- Props up the latch of a circuit breaker and lets it drop when a trip magnet pushes.
- Datum: the centre of its 3 mm pivot pin, and the mid-plane. "Forward" is the way it is pushed.
- The latch's heel is 7 mm wide. It presses down with 11 N, 13.5 mm below the pivot, and its end spans from 0.8 mm behind the pivot to 0.4 mm ahead.
- The latch's own 3 mm pin crosses 9 mm ahead and 8.5 mm below.
- Latch sides: 10.35 mm from the mid-plane. Frame cheeks: 11.85 mm.
- A spring of 2.8 mm inside diameter presses down with 1.4 N, 3.6 mm ahead, and returns the catch.
- An insulating trip bar hangs underneath on two 2.2 mm pegs, 6 mm either side of the mid-plane and 3.6 mm ahead.
- Pushed 19.2 mm below the pivot, it must release within 1.9 mm and 2.5 N.
- Its rest position must repeat for 5,000 operations.
- 100,000 a year.

A light push has to release a loaded latch, so the load should pass almost through the pivot. The catch is therefore a stirrup: two legs hang from the pin, and the heel stands on the web between them.

- **Bite:** the web's rear edge lies 0.2 mm behind the pivot, so the heel stands on 0.6 mm. It is free after 0.6 × 19.2 / 13.5 = 0.85 mm at the push point.
- **Push:** as the catch tilts, the heel bears on its front corner, 0.4 mm ahead of the pivot. With friction of 0.15 there and on the pivot pin, (0.15 × 11 × 13.5 + 11 × 0.4 + 1.4 × 3.6 + 0.15 × 12.4 × 1.5) / 19.2 = 1.8 N.
- **Stops:** a 4.7 mm window in each leg surrounds the latch's 3 mm pin. It allows 8° and sets both ends of the swing, with no added part.
- **Legs:** 1.2 mm strip, with 0.15 mm to the latch and 0.15 mm to the frame.
- **Web:** a half-sheared 2.2 mm peg centres the spring, and two 2.2 mm holes take the bar.

A progressive die makes all of it from DC01. The surface is case-hardened to 55 HRC, as a worn edge would change the bite, and then phosphated.

The model, in CadQuery:

```python
"""Catch. A stirrup that hangs under the latch's heel and carries the trip bar. Its windows round the latch's pin are both its stops.

Drawn in its place in the breaker: the pivot is at y = -21, z = 53.5, with x = 0 on the mid-plane, y forward and z up."""

from math import acos, cos, degrees, radians, sin
import cadquery as cq

LENGTH, WIDTH = 150, 67
SIDE = WIDTH / 2
SEAM = 47
ROOF = 76
T = 1.2  # thickness of the strip
PIN = 3
PLAY = 0.1
EYE = 3.5
HOLE = PIN + PLAY
YOKE_IN = 10.5
LATCH_PIN, CATCH_PIN = cq.Vector(-12, 45), cq.Vector(-21, 53.5)
LATCH_PEG = (2.2, 0.7)
CATCH_Z = 40
CATCH_EDGE = -21.2
PEG, PEG_X, PEG_Y = 2.2, 6, -17.4
LIFTED = 8
BEND = 0.8


def turned(point, angle, about=cq.Vector(0, 0)):
    arm, a = point - about, radians(angle)
    return about + cq.Vector(arm.x * cos(a) - arm.y * sin(a), arm.x * sin(a) + arm.y * cos(a))


def outline(*rounds):
    """The side outline drawn anticlockwise round (centre, radius) circles; a negative radius is a hollow."""
    rounds = [(cq.Vector(centre), r) for centre, r in rounds]
    runs = []
    for (a, ra), (b, rb) in zip(rounds, rounds[1:] + rounds[:1]):
        out = turned((b - a).normalized(), -degrees(acos((ra - rb) / (b - a).Length)))
        runs.append((a + out * ra, b + out * rb))
    side = cq.Workplane("YZ").moveTo(runs[0][0].x, runs[0][0].y)
    for (_, end), (onward, _) in zip(runs, runs[1:] + runs[:1]):
        side = side.lineTo(end.x, end.y)
        if (onward - end).Length > 1e-4:
            side = side.tangentArcPoint((onward.x, onward.y), relative=False)
    return side.close()


def channel(half, web, reach, t=T, r=T):
    """A U of strip, 2 x half wide inside, with its web's inner face at z = web."""
    outer = (
        cq.Workplane("XY", origin=(0, 0, web - t))
        .box(2 * (half + t), LENGTH, reach - web + t, centered=(True, True, False))
        .edges("|Y and <Z")
        .fillet(r + t)
    )
    inner = (
        cq.Workplane("XY", origin=(0, 0, web))
        .box(2 * half, LENGTH, reach - web, centered=(True, True, False))
        .edges("|Y and <Z")
        .fillet(r)
    )
    return outer.cut(inner)


def pierce(centre, d=HOLE):
    return cq.Workplane("YZ").center(centre.x, centre.y).circle(d / 2).extrude(SIDE, both=True)


def half_shear(body, y, size, z):
    """A spring's peg, pushed out of the strip's face at z."""
    d, height = size
    peg = cq.Workplane("XY", origin=(0, y, z)).circle(d / 2).extrude(height)
    return body.union(peg).cut(peg.translate((0, 0, -T)))


front, lifted = PEG_Y + 2.9, turned(LATCH_PIN, -LIFTED, CATCH_PIN)
window, d = (LATCH_PIN + lifted) * 0.5, PIN + (LATCH_PIN - lifted).Length

side = outline(
    ((CATCH_EDGE, 0), 0),
    ((front, 0), 0),
    ((front, CATCH_Z + 0.9), 0),
    (window, d / 2 + T),
    (CATCH_PIN, EYE),
    ((CATCH_EDGE - 2, CATCH_Z + 3), -2),
).extrude(SIDE, both=True)

catch = (
    channel(YOKE_IN, CATCH_Z, ROOF, r=BEND)
    .intersect(side)
    .cut(pierce(CATCH_PIN))
    .cut(pierce(window, d))
)
catch = half_shear(catch, PEG_Y, LATCH_PEG, CATCH_Z)
catch = catch.cut(
    cq.Workplane("XY")
    .pushPoints([(PEG_X, PEG_Y), (-PEG_X, PEG_Y)])
    .circle(PEG / 2)
    .extrude(SEAM)
)

result = catch
```
